- Leads gas out of a flask's side neck into a hose, for venting or vacuum.
- Neck: 24/40 socket, 24 mm at the mouth (datum), 1:10 taper, 40 mm deep. It leans 17° outward. A joint clip may hold it.
- A tall funnel stands on the inner side, so the hose has to leave away from it, across the neck's axis.
- Hose: 8 mm bore, pushed on by hand over about 20 mm with some 30 N. It must hold at 100 mbar over and at full vacuum.
- This part is drawn out along the neck for cleaning, and can be turned in it.
- Solvent vapour, 0 to 110 °C.
- Yearly need: 2,000.

The hose leaves sideways, so this is an elbow: an upright tube closed by a dome, with a barb fused on at a right angle 35.5 mm above the mouth. Set outward, the barb slopes 17° down and the hose hangs away from the funnel.

Four rounded crests of about 9.6 mm over 8.4 mm roots stretch the 8 mm hose by a fifth. They take up 22 mm, enough for the 20 mm push. The bore is 5.4 mm, which leaves 1.5 mm of wall at the roots.

Pushing the hose on bends the upright tube. At 20 mm outside and 16 mm inside it sees 30 × 34/464 = 2.2 MPa just above the cone, well under the 7 MPa that I allow for glass.

Borosilicate 3.3 suits vapour and heat. The barb is tooled hot, fused to the tube with a 2 mm blend, and the whole is annealed. Then the cone is ground to 24/40. The step above it, from 24 to 20 mm, takes a clip.

The model, in FreeCAD:

```python
"""Hose adapter."""

import math
import FreeCAD as App
import Part
from FreeCAD import Vector

JOINT_D, JOINT_L, JOINT_TAPER = 24, 40, 1 / 10
JOINT_R = JOINT_D / 2
TIP_R = JOINT_R - JOINT_L * JOINT_TAPER / 2
SHANK_R, WALL = 10, 2  # the tube above the cone, and its wall
SEAL_BLEND = 2
ELBOW_Z, BARB_FROM, BARB_TO, BARBS = 35.5, 22, 44, 4
BARB_CREST, BARB_ROOT, BARB_BORE = 9.6, 8.4, 5.4
ELBOW = App.Placement(Vector(0, 0, ELBOW_Z), App.Rotation(Vector(0, 1, 0), 90) * App.Rotation(Vector(0, 0, 1), 90))


def point(corner):
    """The place of a corner in the YZ plane."""
    return Vector(0, corner[0], corner[1])


def rounding(before, corner, after):
    """Start, middle and end of the arc that rounds a corner between two lines."""
    p, radius = point(corner), corner[2]
    u = (point(before) - p).normalize()
    v = (point(after) - p).normalize()
    half = u.getAngle(v) / 2
    setback = radius / math.tan(half)
    middle = p + (u + v).normalize() * (radius / math.sin(half) - radius)
    return p + u * setback, middle, p + v * setback


def section(profile):
    """Half a section through corners (r, z). (r, z, R) is rounded; (r, z, R, rm, zm) is reached by an arc through (rm, zm)."""
    edges = []
    here = point(profile[0])
    for a, b, c in zip(profile, profile[1:] + profile[:1], profile[2:] + profile[:2]):
        if b[3:]:
            edges.append(Part.Arc(here, point(b[3:]), point(b)).toShape())
            here = point(b)
        elif b[2:]:
            start, middle, end = rounding(a, b, c)
            edges.append(Part.LineSegment(here, start).toShape())
            edges.append(Part.Arc(start, middle, end).toShape())
            here = end
        else:
            edges.append(Part.LineSegment(here, point(b)).toShape())
            here = point(b)
    return Part.Face(Part.Wire(edges))


def turned(profile, place=App.Placement()):
    """The solid of a profile about the z axis of place."""
    solid = section(profile).revolve(Vector(0, 0, 0), Vector(0, 0, 1), 360)
    if solid.Volume < 0:
        solid.reverse()
    return solid.transformed(place.toMatrix())


def seams(shape):
    """The edges where the barb meets the upright tube and its dome."""
    found = []
    for e in shape.Edges:
        if e.Degenerated:
            continue
        p = e.valueAt((e.FirstParameter + e.LastParameter) / 2)
        reach = Vector(p.x, p.y, max(p.z - ELBOW_Z, 0)).Length
        if p.x > SHANK_R / 2 and abs(reach - SHANK_R) < 0.01:
            found.append(e)
    return found


def cone_outside():
    """NS 24/40 cone, wide at z = 0, with the shoulder that a clip grips."""
    return [(TIP_R, -JOINT_L), (JOINT_R, 0), (SHANK_R, 1.5, 2)]


CONE_INSIDE = [(SHANK_R - WALL, -JOINT_L), (JOINT_R - WALL - 0.4, -4, 6), (SHANK_R - WALL, -0.5, 3)]


def elbow_profiles():
    """The hose adapter's cone and its tube, closed by a dome."""
    def dome(r):
        return [(r, ELBOW_Z), (0, ELBOW_Z + r, 0, r * math.sqrt(0.5), ELBOW_Z + r * math.sqrt(0.5))]

    return [(0, -JOINT_L), *cone_outside(), *dome(SHANK_R)], [(0, -JOINT_L), *CONE_INSIDE, *dome(SHANK_R - WALL)]


def barb_profiles():
    crest, root, bore, pitch = BARB_CREST / 2, BARB_ROOT / 2, BARB_BORE / 2, (BARB_TO - BARB_FROM) / BARBS
    teeth = [corner for k in range(BARBS) for corner in ((root, BARB_FROM + k * pitch, 0.8), (crest + 0.1, BARB_FROM + k * pitch + 1.5, 1.5))]
    return ([(0, 0), (SHANK_R - 0.6, 0), (SHANK_R - 0.9, 3.5), (6.4, 11, 20), *teeth, (root, BARB_TO, 0.6), (0, BARB_TO)],
            [(0, 0), (SHANK_R - WALL - 0.6, 0), (SHANK_R - WALL - 0.9, 3), (6.4 - WALL, 10.5, 20), (bore, BARB_FROM - 1, 6), (bore, BARB_TO), (0, BARB_TO)])


(elbow, room), (barb, bore) = elbow_profiles(), barb_profiles()
adapter = turned(elbow).fuse(turned(barb, ELBOW))
adapter = adapter.makeFillet(SEAL_BLEND, seams(adapter))
adapter = adapter.cut(turned(room)).cut(turned(bore, ELBOW))

result = adapter
Part.show(result)
```
